Each of a mower's four blades hangs on an upright spindle that runs at 2,800 rpm in two sealed 6205 bearings, at 0 to 15 and 48 to 63 mm below the deck's underside, the datum. Above them a 14 mm spacer and a 38 mm pulley hub reach to 52 mm over the datum, with the belt 23 or 43 mm over it pulling up to 1.9 kN; below them a blade carrier fills 63 to 132 mm, and the 5 mm blade lies under it, with an 11 mm hole for the bolt. The hub, of aluminium 6061-T6, and the carrier, of mild steel S235, have 25 mm bores with one 8 mm keyway, each stack is clamped by a cap and an M10 bolt, a single blade may take the engine's whole 69 N m, and the yearly need is 1,200.

The belt bends the spindle most when it runs 43 mm up: 1,900 N × 50.5 mm to the middle of the upper bearing is 96 N m. On a 25 mm journal that makes 63 MPa, which C45 carries without heat treatment. The piece is turned from bar.

Between the bearings the diameter is 31 mm, so both inner rings have a shoulder and the caps can clamp each stack against it. The spindle is 183 mm long, 0.5 mm short of the hub's top and of the carrier's foot; otherwise the upper cap and the blade would seat on the shaft and leave hub and carrier loose.

One key seat for each hub is enough. At 69 N m the key carries 5.5 kN; with round ends, 14 mm of its 22 mm bears, 3 mm high, which is 131 MPa; hub and carrier both yield above 200 MPa. M10 threads, 26 mm deep, take the bolts.

The part in CadQuery (millimetres):

```python
"""Spindle. z = 0 is the deck's underside, and z runs down from it."""

import math
import cadquery as cq

BEARING_SPAN = 48
DECK_Z = 280
DECK_T = 3
CUT_HEIGHT = 140
BLADE_T = 5
COARSE = {3: 0.5, 4: 0.7, 5: 0.8, 6: 1, 8: 1.25, 10: 1.5, 12: 1.75}
KEYS = {6: (6, 3.5, 2.8), 6.35: (6.35, 3.6, 3), 8: (7, 4, 3.3)}       # DIN 6885 and 1/4 inch, by width: height, depth in shaft and in hub
UP = (0, 0, 1)
RIGHT = (1, 0, 0)


def tap(size, depth):
    """A blind thread down from the origin, with the core hole and the drill's point below it."""
    core, floor = (size - COARSE[size]) / 2, depth + 3 * COARSE[size]
    return (
        cq.Workplane("XZ")
        .polyline([(0, 0), (size / 2, 0), (size / 2, -depth), (core, -depth), (core, -floor), (0, -floor - core * math.tan(math.radians(31)))])
        .close()
        .revolve(360, (0, 0), (0, 1))
    )


def key_seats(diameter, places, width, length):
    """The key seats of a shaft along z, milled from their floor towards +x."""
    floor = cq.Plane(origin=(diameter / 2 - KEYS[width][1], 0, 0), xDir=UP, normal=RIGHT)
    return cq.Workplane(floor).pushPoints([(z, 0) for z in places]).slot2D(length, width).extrude(width)


UNDER_DECK = DECK_Z - DECK_T
BLADE_Z, PULLEY_HUB, PULLEY_SPACER = UNDER_DECK - CUT_HEIGHT - BLADE_T, 38, 14
SPINDLE_TOP, SPINDLE_KEYS, SPINDLE_KEY_L = -PULLEY_SPACER - PULLEY_HUB, (-33, 90), 22
start = SPINDLE_TOP + 0.5
end = BLADE_Z - 0.5
edge = 0.5

journal = 25
collar = (
    cq.Workplane("XY", origin=(0, 0, 15))
    .circle(31 / 2)
    .extrude(BEARING_SPAN - 15)
    .edges("%CIRCLE")
    .chamfer(edge)
)
thread = tap(10, 26)

result = (
    cq.Workplane("XY", origin=(0, 0, start))
    .circle(journal / 2)
    .extrude(end - start)
    .edges("%CIRCLE")
    .chamfer(edge)
    .union(collar)
    .cut(thread.translate((0, 0, end)))
    .cut(thread.rotate((0, 0, 0), (1, 0, 0), 180).translate((0, 0, start)))
    .cut(key_seats(journal, SPINDLE_KEYS, 8, SPINDLE_KEY_L))
)
```
